Needed: 1,000 floors a year for a toy-sized solar vehicle. The body is a channel of 24 x 16 PVC cable duct, open downward. Datum: the body's tail, its middle and the floor's underside.

- The floor closes the channel up to 71.5 forward and comes off by hand.
- Two cross shafts lie 16.5 and 29.6 forward, 4.3 up, with 4 mm spacers on them. Gears of 21 and 19 mm diameter on these shafts reach below the floor, between 1 and 6 left.
- An 11 g motor hangs underneath on two M2 screws, 22.9 and 49.9 forward, 6.4 right. It must slide 1.2 each way to set its gear mesh. The 4 mm square nuts on top must not turn.
- The floor may not creep lengthwise, or the mesh is lost.
- A steering screw, M2 with 60 N of clamping, stands at 66 on the middle.
- Two 1 mm leads pass out on the right, 34 to 39.5 forward.

The duct's own cover already fits the channel, so I cut the floor from it: PVC, 0.8 thick, from 3 to 71.5 forward. Barbs on its two legs catch the channel's ledges. Their holding face is 25 degrees off square, so the floor can be peeled off.

One slot, 36 x 7, lets both gears through with about 1 mm beside them. The legs and skirts are notched down to 2 mm above the underside where the shafts cross. The rear notch is 5 wide and loose. The front one is 4.1 wide over the 4 mm spacers, and that stops the floor from creeping.

The motor screws get slots 2.2 wide with 2.4 between end centres, which gives 1.2 each way. At 6.4 right, the square nuts sit 0.1 from the right leg's foot, which keeps them from turning.

A 2.2 mm hole takes the steering screw, and an open window 5.5 long on the right lets the leads out. It is milled from both sides, and inside corners stay round.

CAD program (build123d, mm):

```python
"""Floor cover. The duct's cover is the floor."""

import math
from build123d import *

def tan(degrees):
    return math.tan(math.radians(degrees))


DUCT_W, DUCT_H, WALL = 24, 16, 0.8
CORNER_R = 0.8
SHOULDER, STEP_IN, STEP_DOWN = 11.5, 1, 0.8
LIP_Y = DUCT_W / 2 - STEP_IN - WALL
COVER_W, SKIRT_H = 24.4, 4.3
LEG_Y, LEG_H, BARB = 8.5, 6.4, 0.5
CATCH_SLOPE = 25  # the barbs' holding face is so far off square, so that the floor can be peeled off
COVER_FROM, COVER_TO = 3, 71.5
AXLE_X, SHAFT_Z = 16.5, 4.3
SCREW_HOLE = 2.2
AXLE_NOTCH_W, SHAFT_NOTCH_Z = 5, 2
KEY_NOTCH_W = 4.1  # fits the countershaft's spacers, so that the floor and the motor cannot slide along the body
CUT_R = 0.8  # the cutter leaves the inside corners of the skirt cuts round
SKIRT_CUT_Y, STUB_H = 11, 2.4  # ahead of the countershaft both skirts are cut down to a stub
WINDOW_FROM, WINDOW_TO, WINDOW_H = 34, 39.5, 2.5
WINDOW_Y = -6.8
SLOT_FROM, SLOT_TO, SLOT_RIGHT, SLOT_LEFT, SLOT_R = 5.5, 41.5, 0, 7, 1.6  # gear slot in the floor
MODULE = 0.5
PINION_TEETH = 9
WHEEL_TEETH, SECOND_TEETH, AXLE_TEETH = 36, 12, 40
PINION_SHIFT = 0.2
FIRST_CENTRES = MODULE * ((PINION_TEETH + WHEEL_TEETH) / 2 + PINION_SHIFT)
SECOND_CENTRES = MODULE * ((SECOND_TEETH + AXLE_TEETH) / 2 + PINION_SHIFT)
COUNTER_X = AXLE_X + SECOND_CENTRES
MOTOR_FLATS = 12
MOTOR_Z = -MOTOR_FLATS / 2
MOTOR_X = COUNTER_X + math.sqrt(FIRST_CENTRES**2 - (SHAFT_Z - MOTOR_Z) ** 2)
PIVOT_X = 66
MESH_ADJUST = 1.2  # each way
SQUARE_NUT_W = 4
HOLDER_Y = SQUARE_NUT_W / 2 + 0.1 - LEG_Y  # the floor's right leg keeps both nuts from turning
HOLDER_SCREWS_X = FRONT_SCREW_X, REAR_SCREW_X = MOTOR_X + 15.5, MOTOR_X - 11.5


def rounded(corners):
    """A face from corners (x, y) or (x, y, radius)."""
    with BuildSketch(mode=Mode.PRIVATE) as shape:
        points = [c[:2] for c in corners]
        area = sum(a[0] * b[1] - a[1] * b[0] for a, b in zip(points, points[1:] + points[:1]))
        Polygon(*(points if area > 0 else points[::-1]), align=None)
        for corner in corners:
            if len(corner) == 3:
                fillet(shape.vertices().sort_by_distance((*corner[:2], 0))[0], corner[2])
    return shape.sketch


def both_sides(half):
    """The corners of a symmetric section from those of its left half."""
    return half + [(-c[0], *c[1:]) for c in reversed(half)]


CATCH_Z = DUCT_H - SHOULDER - STEP_DOWN + WALL / 2  # the ledge that the cover's barbs hold on to
CATCH_TIP_Z = CATCH_Z + BARB * tan(CATCH_SLOPE)
COVER_SECTION = both_sides([
    (COVER_W / 2, 0, CORNER_R / 2), (COVER_W / 2, SKIRT_H), (DUCT_W / 2, SKIRT_H), (COVER_W / 2 - WALL, SKIRT_H - STEP_DOWN / 2 - 0.1),
    (COVER_W / 2 - WALL, WALL), (LEG_Y + WALL, WALL), (LIP_Y, CATCH_Z), (LIP_Y + BARB, CATCH_TIP_Z),
    (LIP_Y + BARB, CATCH_Z + WALL), (LIP_Y - BARB / 2, LEG_H), (LIP_Y - WALL, LEG_H), (LIP_Y - WALL, CATCH_Z), (LEG_Y, WALL),
])
GEAR_SLOT = [(SLOT_TO, SLOT_RIGHT, SLOT_R), (SLOT_TO, SLOT_LEFT, SLOT_R), (SLOT_FROM, SLOT_LEFT, SLOT_R), (SLOT_FROM, SLOT_RIGHT, SLOT_R)]
LEAD_WINDOW = [(WINDOW_TO, -COVER_W / 2 - 2), (WINDOW_TO, WINDOW_Y, SLOT_R), (WINDOW_FROM, WINDOW_Y, SLOT_R), (WINDOW_FROM, -COVER_W / 2 - 2)]
SKIRT_CUT = [(COUNTER_X, SKIRT_CUT_Y), (WINDOW_TO, SKIRT_CUT_Y, CUT_R), (WINDOW_TO, COVER_W / 2 + 2)]

with BuildPart() as cover:
    with BuildSketch(Plane.YZ.offset(COVER_FROM)):
        add(rounded(COVER_SECTION))
    extrude(amount=COVER_TO - COVER_FROM)
    with BuildSketch(Plane.XY.offset(SHAFT_NOTCH_Z)):
        with Locations((AXLE_X, 0)):
            Rectangle(AXLE_NOTCH_W, 2 * COVER_W)
        with Locations((COUNTER_X, 0)):
            Rectangle(KEY_NOTCH_W, 2 * COVER_W)
    extrude(amount=LEG_H, mode=Mode.SUBTRACT)
    with BuildSketch(Plane.XY.offset(STUB_H)):
        add(rounded([*SKIRT_CUT, (COUNTER_X, COVER_W)]))
        mirror(about=Plane.XZ)
    extrude(amount=LEG_H, mode=Mode.SUBTRACT)
    with BuildSketch():
        add(rounded(GEAR_SLOT))
        add(rounded(LEAD_WINDOW))
        with Locations((PIVOT_X, 0)):
            Circle(SCREW_HOLE / 2)
        with Locations(*((x, HOLDER_Y) for x in HOLDER_SCREWS_X)):
            SlotCenterToCenter(2 * MESH_ADJUST, SCREW_HOLE)
    extrude(amount=LEG_H, mode=Mode.SUBTRACT)
    with Locations((WINDOW_FROM, SLOT_LEFT, 0)):  # notch over the pinion
        Box(WINDOW_TO - WINDOW_FROM, COVER_W, WINDOW_H, align=Align.MIN, mode=Mode.SUBTRACT)

result = cover.part
```
